Two posts stand at the front of a racing quadcopter, either side of its camera, and join the lowest plate to the roof.

Given, in mm from the aircraft's centreline:
- The facing sides of the plates are 35 mm apart. Both plates are 1.5 mm thick, with 3.2 mm holes at x = ±13.5.
- An M3 x 6 screw enters from outside each plate.
- Between the posts turns a lens ring that reaches x = ±8.5.
- The aircraft flies 5 inch propellers but also takes 6 inch ones, whose tips pass 7.9 mm from each post's axis on the outer side.
- The roof carries a 100 g camera. At 8 g, one post may have to take 7.8 N sideways at its top.
- Between the front propellers, the nose is the first thing to strike a gate.

Quantity: 4,000 posts a year.

The post has a lens ring 5 mm from its axis on one side and, with 6 inch propellers, their tips 7.9 mm away on the other, so it should be slim. I turn it from 5 mm bar of 7075-T6 aluminium, which leaves 2.5 mm to the ring and 5.4 mm to the blades.

With the foot held and 7.8 N at the top, the bending moment is 7.8 x 35 = 273 N mm. At the threaded end, 5 mm outside and 3 mm inside, that gives 26 MPa. 7075-T6 yields near 500 MPa, so the rest is reserve for crashes.

Each end has a blind M3 thread 6 mm deep, drilled to 8.5 mm so that the tap has room to run out. The screws use 4.5 mm of it. The middle stays solid, which stiffens the post and saves a long thin drilling. The ends are chamfered 0.3 mm, and the post is anodised red.

The model, in CadQuery:

```python
"""Nose post, upright on z = 0 about its own axis, which stands 13.5 mm to one side of the aircraft's centreline."""

import math
import cadquery as cq

M3 = 3
M3_CORE = 2.5
STANDOFF_D = 5
NOSE_POST_L = 35
POST_THREAD = 6
POST_DRILLED = 8.5
EDGE = 0.3  # chamfer round the outside of each end


def turned(profile):
    """A solid of revolution about z, from its (radius, height) corners."""
    return cq.Workplane("XZ").polyline(profile).close().revolve(360, (0, 0), (0, 1))


def post(length):
    return cq.Workplane("XY").circle(STANDOFF_D / 2).extrude(length).edges("%CIRCLE").chamfer(EDGE)


def tapped_hole():
    """A blind M3 hole, down from z = 0."""
    point = M3_CORE / 2 / math.tan(math.radians(59))
    return turned([(0, 0), (M3 / 2, 0), (M3 / 2, -POST_THREAD), (M3_CORE / 2, -POST_THREAD), (M3_CORE / 2, -POST_DRILLED), (0, -POST_DRILLED - point)])


rod, hole = post(NOSE_POST_L), tapped_hole()
nose_post = (
    rod
    .cut(hole.translate((0, 0, NOSE_POST_L)))
    .cut(hole.rotate((0, 0, 0), (1, 0, 0), 180))
)

result = nose_post
```
